Background: a toy drill stirs dry sand with three prongs. This piece carries them and is turned by a spindle from above. It is the showpiece of the toy.

Datum: underside, on the spindle's axis.
- Three prong holders snap into 8.3 mm holes, 25 mm from each other, through a wall of 2.5 mm. Their flanges underneath are 12 mm in diameter.
- The spindle's key is 9.66 mm round with flats 8.26 mm apart. It reaches from 3 mm below the datum to 1.3 mm above, with a 12 mm head beneath.
- A collar above plugs in with a 10.06 mm spigot, 1.1 mm long.
- Torque 50 N mm. At worst one prong takes it all, as 3.5 N at 32 mm below the datum.
- Sand may push the piece up the key by 1.6 mm, and it must still drive.
- 20,000 a year.

Holes 25 mm apart lie on a radius of 14.4 mm, so the plate is a triangle with corners rounded at 8.25 mm round each hole. That leaves 4.1 mm of edge. The single loaded prong bends it with 3.5 × 32 = 112 N mm. Even if only the 8.2 mm beside the hole carried that, it would come to 13 MPa.

The plate alone would hold the key over 1.3 mm and slip off when pushed up. A hub 3 mm long underneath makes it 4.3 mm, so over 2 mm still drives after a lift of 1.6 mm. The hub is 13.6 mm across and clears the holders' flanges. A 10 mm socket on top takes the collar.

It is ABS from a two-plate mould, plated bright for its looks, with edges rounded to 0.9 mm. Plating adds about 0.03 mm to each face, which would double the 0.06 mm by which the key and the collar's spigot are pressed in. So the mould's cores for the key hole and the socket are cut 0.06 mm larger across than drawn, and the drawn sizes hold after plating.

The part in build123d (millimetres):

```python
"""Rotor plate."""

from math import radians, sqrt, tan
from build123d import *

PITCH = 25
WALL = 2.5
WIDTH = 16.5
HOLE = 8.3
EDGE = 0.6
MARK_D, MARK_W, MARK_DEEP = 13.5, 1.2, 0.12  # fine ring round each prong holder's hole
DRAFT = 0.6
SLOPE = tan(radians(DRAFT))
HOLE_LEAD = 0.3
GEAR_HUB = 6.8
NEST_D, NEST_DEEP = 10, 1.2  # socket for the collar's spigot
PLATE_KEY_D = 9.6
PLATE_KEY_AF = 8.2
PLATE_HUB = 3
PRONGS, PRONG_CIRCLE = 3, PITCH / sqrt(3)


def flatted(diameter, across, turn=0):
    with BuildSketch(mode=Mode.PRIVATE) as section:
        Circle(diameter / 2)
        Rectangle(2 * diameter, across, turn, mode=Mode.INTERSECT)
    return section.sketch


def turned(*outline):
    """A body of revolution about Z from (radius, z) corners."""
    with BuildPart(mode=Mode.PRIVATE) as body:
        with BuildSketch(Plane.XZ):
            Polygon(*outline, align=None)
        revolve(axis=Axis.Z)
    return body.part


def mouths(faces):
    """The edges of the holes in these faces."""
    return [e for f in faces for w in f.inner_wires() for e in w.edges()]


def ring_mark(z):
    """The cutter for a ring round a hole, in the face at z."""
    r, w = MARK_D / 2, MARK_W / 2
    return turned((r - w, z), (r, z - MARK_DEEP), (r + w, z), (r, z + MARK_DEEP))


def nest(z, into):
    """The cutter for a socket that takes a spigot, in the face at z; into is 1 to cut upward and -1 downward."""
    r = NEST_D / 2
    return turned((0, z), (r + HOLE_LEAD, z), (r, z + into * HOLE_LEAD), (r, z + into * NEST_DEEP), (0, z + into * NEST_DEEP))


def hub(root, end):
    return turned((0, root), (GEAR_HUB, root), (GEAR_HUB - abs(end - root) * SLOPE, end), (0, end))


with BuildPart() as part:
    with BuildSketch():
        RegularPolygon(PRONG_CIRCLE, PRONGS)
        offset(amount=WIDTH / 2)
    extrude(amount=WALL)
    fillet(part.faces().filter_by(Axis.Z).edges(), 1.5 * EDGE)
    ring = ring_mark(WALL)
    with PolarLocations(PRONG_CIRCLE, PRONGS):
        Cylinder(HOLE / 2, 3 * WALL, mode=Mode.SUBTRACT)
        add(ring, mode=Mode.SUBTRACT)
    add(hub(0, -PLATE_HUB))
    extrude(flatted(PLATE_KEY_D, PLATE_KEY_AF), amount=WALL + PLATE_HUB, both=True, mode=Mode.SUBTRACT)
    chamfer(mouths(part.faces().sort_by(Axis.Z)[:1]), HOLE_LEAD)
    add(nest(WALL, -1), mode=Mode.SUBTRACT)

result = part.part
```
